A servo amplifier rides on the side of a turret and needs something to stand on.

- It can be held only by an upright steel rib, 6.35 mm thick, 54 mm high and 408 mm long. Datum: the rib's outer face, foot and rear end.
- The amplifier is 178 mm long, 104 mm wide and weighs 1.1 kg. Its underside is 31 mm above the foot, and its middle is 75 mm ahead of the rear end and 101 mm out from the face.
- It has four M5 threads underneath, 12 mm deep, on 130 × 60 mm.
- Leads pass between amplifier and rib.
- Fixed beams pass 28 mm below the rib's foot as the turret turns.
- Someone will lean on it: 200 N at the outer edge.
- Outdoors, one a year.

The amplifier's own weight is trivial; the leaning hand decides. 200 N at 155 mm is 31 N m at the rib. The shelf meets the rib over 160 mm, and at 4.76 mm thickness that line sees 51 MPa.

So a flat mild steel plate, 170 × 155 mm, welded by its inner edge to the rib, needs no bracket below. That keeps the space over the passing beams open.

The amplifier stands 49 mm away from the rib, which leaves the lane for the leads. It overhangs the shelf by 4 mm at each end, and the outer edge reaches just beyond its side. Four 5.5 mm holes let M5 screws come up from beneath, where a 12 mm screw still finds 7 mm of thread. The outer corners have an 8 mm radius. Laser cutting does everything but the weld.

The model, in build123d:

```python
"""Amplifier shelf.

The origin is the middle of its underside: 75 mm ahead of the rib's rear end, 77.5 mm out from its outer face and 26.5 mm above its foot.
x is forward, z is up, and the edge at +y is welded to the rib.
AMPLIFIER_AT and SHELF_Y are in the whole machine's x and y, where the rib's outer face lies at y = -111.1.
"""

from functools import cache
from build123d import *

PLATE_3_16 = 4.76
PLATE_1_4 = 6.35
CLEAR = {3: 3.4, 4: 4.5, 5: 5.5, 6: 6.6, 8: 9, 10: 11, 12: 13.5, 14: 16, 16: 17.5}
CUP_D = 209.55
SHELF = (170, 155)
AMPLIFIER_AT = (-495, -212)
AMPLIFIER_SCREWS = ((-65, -30), (65, -30), (-65, 30), (65, 30))


def spread(centre, points):
    return [(centre[0] + x, centre[1] + y) for x, y in points]


SHELF_Y = -CUP_D / 2 - PLATE_1_4 - SHELF[1] / 2


@cache
def make_amplifier_shelf():
    with BuildPart() as shelf:
        with BuildSketch() as outline:
            Rectangle(*SHELF)
            fillet(outline.vertices().group_by(Axis.Y)[0], 8)
        extrude(amount=PLATE_3_16)
        with Locations(*spread((0, AMPLIFIER_AT[1] - SHELF_Y), AMPLIFIER_SCREWS)):
            Hole(CLEAR[5] / 2)
    return shelf.part


result = make_amplifier_shelf()
```
